- Joins a cable drum's end flange to its shaft. Each drum has two; only one of them is driven by a key.
- Datum: the flange's outer face on the drum axis; z outward.
- Flange: 6 mm thick, centre hole 36.3 mm, four M5 threads on a 56 mm circle.
- Shaft: 20 mm h6. The key is 6 x 6 x 32, stands 2.5 mm out and lies from z −19 to 13.
- A shaft bearing, 20 x 42 x 12, starts at z 15.
- Torque: 20 N m, 40 N m peak, both ways.
- Under a damp, open frame.
- 400 a year.

The key decides the length. At the peak it pushes with 40 / 0.010 = 4,000 N, and its straight part bears on 2.5 x 26 = 65 mm², which is 62 MPa. Aluminium 6061-T6 takes that if the whole key is covered, so the hub runs from z −21 to 14.9.

It is turned in two chuckings, then drilled and broached. The inner boss, 36 mm across, fits the flange's hole and centres it. A 70 mm collar, 7 mm thick, lies on the flange, and four M5 screws pass through it. Each carries 40 / 0.028 / 4 = 357 N.

Outside the collar a 31 mm nose reaches to 0.1 mm from the bearing, so the two hubs keep the drum in place along the shaft without spacers. It leaves 2.7 mm of metal over the keyway.

Both hubs are broached, though one has no key, so the same piece fits either end.

The part in build123d (millimetres):

```python
"""Drum hub."""

from functools import cache
from math import cos, radians, sin
from build123d import *

CLEARANCE = {2: 2.4, 2.5: 2.9, 3: 3.4, 4: 4.5, 5: 5.5, 6: 6.6, 8: 9, 12: 13.5}
FLANGE_T = 6
DRUM_HALF = 75
DRUM_SHAFT_D = 20
DRUM_BEARING_Z = 96
DRUM_HUB_D = 36
DRUM_KEY_W = 6
DRUM_KEY_OUT = 2.5
CUT = Mode.SUBTRACT


def polar(r, angle, about=(0, 0)):
    return (about[0] + r * cos(radians(angle)), about[1] + r * sin(radians(angle)))


def ring_of(r, count, first=0, about=(0, 0)):
    return [polar(r, first + 360 * k / count, about) for k in range(count)]


def on_top(points, z):
    return [Pos(x, y, z) for x, y in points]


def outline(*corners, plane=Plane.XY):
    """A polygon; a corner's third number is its radius."""
    with BuildSketch(plane) as sketch:
        with BuildLine():
            Polyline(*[c[:2] for c in corners], close=True)
        make_face()
        for x, y, r in (c for c in corners if len(c) == 3):
            fillet(sketch.vertices().sort_by_distance((x, y, 0))[0], r)
    return sketch.sketch


def half(*corners):
    """The half section (radius, height) of a round piece."""
    return outline(*corners, plane=Plane.XZ)


@cache
def bored(d, depth, lead_in=0):
    mouth = [(d / 2 + lead_in, 0), (d / 2, -lead_in)] if lead_in else [(d / 2, 0)]
    with BuildPart() as hole:
        revolve(half((0, 0), *mouth, (d / 2, -depth), (0, -depth)), Axis.Z)
    return hole.part


def cut(cutter, places):
    with Locations(*places):
        add(cutter, mode=CUT)


def keyway(w, reach):
    return outline((0, -w / 2), (reach, -w / 2), (reach, w / 2), (0, w / 2))


HUB_SCREWS = ring_of(28, 4)
DRUM_HUB_FLANGE = 7
DRUM_KEYWAY = DRUM_SHAFT_D / 2 + DRUM_KEY_OUT + 0.3
DRUM_BORE = DRUM_SHAFT_D + 0.03
DRUM_HUB_IN, DRUM_HUB_OUT = -21, DRUM_BEARING_Z - DRUM_HALF - FLANGE_T - 0.1


def drum_hub_blank():
    bore, boss = DRUM_BORE / 2, DRUM_HUB_D / 2
    with BuildPart() as hub:
        revolve(half((bore, DRUM_HUB_IN + 0.5), (bore + 0.5, DRUM_HUB_IN), (boss - 0.5, DRUM_HUB_IN), (boss, DRUM_HUB_IN + 0.5), (boss, 0), (35, 0), (35, DRUM_HUB_FLANGE), (15.5, DRUM_HUB_FLANGE), (15.5, DRUM_HUB_OUT), (bore + 0.5, DRUM_HUB_OUT), (bore, DRUM_HUB_OUT - 0.5)), Axis.Z)
    return hub.part


@cache
def make_drum_hub():
    """Z 0 lies on the drum flange's outer face"""
    with BuildPart() as hub:
        add(drum_hub_blank())
        extrude(keyway(DRUM_KEY_W, DRUM_KEYWAY), 30, both=True, mode=CUT)
        cut(bored(CLEARANCE[5], DRUM_HUB_FLANGE), on_top(HUB_SCREWS, DRUM_HUB_FLANGE))
    return hub.part


result = make_drum_hub()
```
